We need a hand for a toy robot that a child can turn all the way round at the wrist, and that stays where it is left. The same hand must do for left and right.

Datum: the wrist's axis, with z toward the fingertips and the forearm's end face, 21 mm across, at z -0.3. The forearm is made in two halves that close round whatever enters it. Its bore is 5.2 mm and runs back to z -5.8. From there to z -7.8 a seat 7.4 mm across, open to the rear, holds an O-ring of 5 x 1.5 mm. Behind that a space 20 mm across is free back to z -11.

The toy safety standard pulls the hand with 67 N, in line with the shoulder. Since the elbow is bent, that is 26° off the wrist's axis, through the palm at z 9.7. It should be black and look like a half-closed fist with a thumb. Yearly need: 200,000.

Since the forearm closes round the wrist, the joint can be a plain mushroom peg, moulded in one with the hand in black ABS. The peg is 5 mm across, and the O-ring grips it for friction. Its 9.5 mm head turns behind the ring's seat with 0.1 mm of play and also keeps the ring in.

A core of about 2.7 mm runs through peg and wrist, so that they are no thick lump. Palm, fingers and thumb stay solid, 4 to 5 mm thick against 1.15 mm in the peg, and may show sinks; a fine texture in the mould makes these less visible.

The core leaves 14 mm² of section. Of the 67 N, 60 N pull along the peg and give about 4 MPa. The other 29 N act across it, 10 mm ahead of the bore's mouth: 290 N mm on a section modulus of 11 mm³ add about 26 MPa. Together that is 30 MPa, and ABS yields at some 40 MPa. The peg holds, but with only a third in hand, so the first mouldings should be pulled at that angle. A cuff of 19.5 mm covers most of the forearm's end.

The palm is a domed disc 20 mm across. Four curled fingers are moulded as one block, with the outer two 0.4 mm smaller so that they read as separate. The thumb lies on the middle plane, so the hand is symmetrical and fits either arm. The mould parts on that plane, and one slide forms the core.

The model, in CadQuery:

```python
"""Hand. z runs from the cuff to the fingertips, x is up."""

import math
import cadquery as cq

FRONT, REAR = -1, 1  # the two sides of a seam, along y
WRIST_D = 5
WRIST_L = 7.5
WRIST_HEAD = 9.5
WRIST_CORE = 2.4
CUFF_D, CUFF_T, PALM_D, PALM_T, PALM_AT, PALM_TILT = 19.5, 2.3, 20, 4, (-1.8, 10), 37
FINGERS = ((-6.8, 11.8), (-5.8, 15.5), (1, 20.2), (5.5, 22), (7.6, 20.8), (7.2, 18.3), (2.5, 16.4), (-2.2, 13), (-3, 9.2))  # up, along
FINGER_W, THUMB, THUMB_W = 3.6, ((0.5, 4), (1, 8.5), (5, 11.5), (8.3, 11.5), (9.8, 9), (8.5, 4.5), (6.5, 1.5), (3.5, 1.5)), 4.6


def polar(radius, degrees):
    return radius * math.cos(math.radians(degrees)), radius * math.sin(math.radians(degrees))


def grown(points, by):
    """The closed outline, moved outward."""
    ring = list(zip(points, [*points[1:], points[0]]))
    turn = math.copysign(1, sum(a[0] * b[1] - a[1] * b[0] for a, b in ring))
    normals = [cq.Vector(b[1] - a[1], a[0] - b[0]).normalized() * turn for a, b in ring]
    moves = [(m + n) * (by / (1 + m.dot(n))) for m, n in zip([normals[-1], *normals], normals)]
    return [(x + move.x, z + move.y) for (x, z), move in zip(points, moves)]


def taper(points, y0, y1, draft=1.0):
    """The outline at y0, drawn to y1 and narrowing by the draft."""
    narrow = grown(points, -abs(y1 - y0) * math.tan(math.radians(draft)))
    return (
        cq.Workplane("XZ", origin=(0, y0, 0))
        .polyline(points).close()
        .workplane(offset=y0 - y1)
        .polyline(narrow).close()
        .loft(ruled=True)
    )


def turned(profile):
    """The profile (radius, height) revolved about z."""
    return cq.Workplane("XZ").polyline(profile).close().revolve(360, (0, 0), (0, 1))


def wrist_core():
    """Hollows the hand's peg and wrist."""
    return turned([(0, -WRIST_L - 4), (WRIST_CORE / 2 + 0.2, -WRIST_L - 4), (WRIST_CORE / 2, 5), (0, 5.5)])


r, peg, neck = CUFF_D / 2, WRIST_D / 2, -WRIST_L - 0.4
facing = polar(1, 90 - PALM_TILT)

# cuff, wrist and the mushroom peg that the forearm traps
hand = turned([
    (0, neck - 1.8), (WRIST_HEAD / 2 - 0.4, neck - 1.6), (WRIST_HEAD / 2, neck - 1.2), (WRIST_HEAD / 2, neck - 0.1), (peg, neck), (peg, 0),
    (r, 0.1), (r, CUFF_T - 0.6), (r - 0.7, CUFF_T), (3, CUFF_T + 0.3), (2.4, 7.5), (0, 8),
])

# the domed back of the hand
palm = (
    cq.Workplane(cq.Plane((PALM_AT[0], 0, PALM_AT[1]), (0, 1, 0), (facing[1], 0, -facing[0])))
    .moveTo(0, -PALM_T)
    .lineTo(0, 0)
    .lineTo(PALM_D / 2 - 0.6, -0.2)
    .lineTo(PALM_D / 2, -0.9)
    .threePointArc((PALM_D / 4, 0.8 - PALM_T), (0, -PALM_T))
    .close()
    .revolve(360, (0, 0), (0, 1))
)
hand = hand.union(palm)

for side in (FRONT, REAR):  # four fingers, the outer two a little smaller, and the thumb
    hand = (
        hand.union(taper(FINGERS, 0, side * FINGER_W))
        .union(taper(grown(FINGERS, -0.4), side * FINGER_W, side * 2 * FINGER_W))
        .union(taper(THUMB, 0, side * THUMB_W / 2, 6))
    )

result = hand.cut(wrist_core())
```
